Between a gearmotor and a tilting head, one turned part has to carry the head's side of the axis and drive it through a slip clutch. Distances run outward from the motor's mounting face. The motor's shaft is 8 mm with a flat 3 mm from its centre, and ends at 16. A ball bearing, 15 mm bore and 5 wide, lies at 3 to 8. The head's aluminium arm, with an 18 mm bore, lies at 17 to 25, and must be able to turn on the part when the clutch slips. A friction washer, 28 x 18.5 x 1, is bonded to the arm's outer face; a second one, on a sprung plate, presses from outside with 273 N. The part must be locked to the shaft by a key that reaches it radially at 11. Peak torque is 2.5 N m. It slides in by hand from outside; 1,000 a year.

One stepped piece does three jobs: journal, pivot for the arm, and clutch disc. Turning them in one chucking keeps them concentric. Free-cutting steel machines fast and wears better against linings and aluminium than another aluminium part would.

The outer end is a disc 28 mm across and 3 mm thick, gripped between the washers. Next comes a 17.96 mm pilot, which turns in the arm's 18 mm bore. A 17.4 mm collar follows, and then a 14.99 mm journal that slides into the bearing by hand.

A D-shaped bore, broached with 0.04 mm of play, takes the torque, so the screw doesn't have to. The shaft reaches 13 mm into it; about 9 mm remain beside the screw's hole. There 2.5 N m presses the flat with at most 3 x 2,500 / (2.65² x 9) = 119 MPa, which this steel bears. An M4 set screw in the collar stops the part from sliding out and takes up that play.

CAD program (CadQuery, mm):

```python
"""Drive coupling. Its flange is the disc of the slip clutch; a set screw locks it on the shaft's flat.

z = 0 is the disc's outer face, 29 outward of the motor's mounting face, and z runs toward the motor.
SUPPORT_Y, LUG_Y and SET_SCREW_Y count outward from the head's middle, which lies 17 inward of the mounting face.
"""

import math
import cadquery as cq

SUPPORT_Y = 17
SUPPORT_T = 8
BEARING = (15, 24, 5)  # 6802
JOURNAL_D = BEARING[0] - 0.01
END_FLOAT = 0.2
LUG_Y = 34
LUG_T = 8
LUG_BORE = 18
COUPLING_T = 3
LINING_D = 28
LINING_T = 1
SET_SCREW_Y = 28
SHAFT_D = 8
SHAFT_FLAT = 3

LEAD_IN = 0.4
PILOT_D, COLLAR_END = LUG_BORE - 0.04, SUPPORT_Y + SUPPORT_T + END_FLOAT
JOURNAL_STEP = (JOURNAL_D, BEARING[2] + END_FLOAT)  # journal of the 6802
DRIVE_STEPS = (LINING_D, COUPLING_T), (PILOT_D, LINING_T + LUG_T), (17.4, LUG_Y - COLLAR_END), JOURNAL_STEP
SET_SCREW_Z = LUG_Y + LUG_T + LINING_T + COUPLING_T - SET_SCREW_Y


def step_profile(steps):
    """Radius and height along a stepped shaft, with a chamfer at each end."""
    points, z = [], 0
    for d, length in steps:
        points += [(d / 2, z), (d / 2, z + length)]
        z += length
    first, last = points[0][0], points[-1][0]
    return [(first - LEAD_IN, 0), (first, LEAD_IN), *points[1:-1], (last, z - LEAD_IN), (last - LEAD_IN, z)]


def turned(profile):
    """A solid of revolution from (radius, height) points that rise from end to end."""
    points = [(0, profile[0][1]), *profile, (0, profile[-1][1])]
    return cq.Workplane("XZ").polyline(points).close().revolve(360, (0, 0), (0, 1))


def shaft_outline(play=0):
    """The gearmotor's shaft with its flat."""
    r, flat = SHAFT_D / 2 + play, SHAFT_FLAT + play
    half = math.sqrt(r**2 - flat**2)
    return cq.Workplane("XY").moveTo(flat, half).threePointArc((-r, 0), (flat, -half)).close()


SHAFT_PLAY = 0.04

set_screw = cq.Workplane("YZ", origin=(0, 0, SET_SCREW_Z)).circle(4 / 2).extrude(LUG_BORE)

result = (
    turned(step_profile(DRIVE_STEPS))
    .cut(shaft_outline(SHAFT_PLAY).extrude(30))
    .cut(set_screw)
)
```
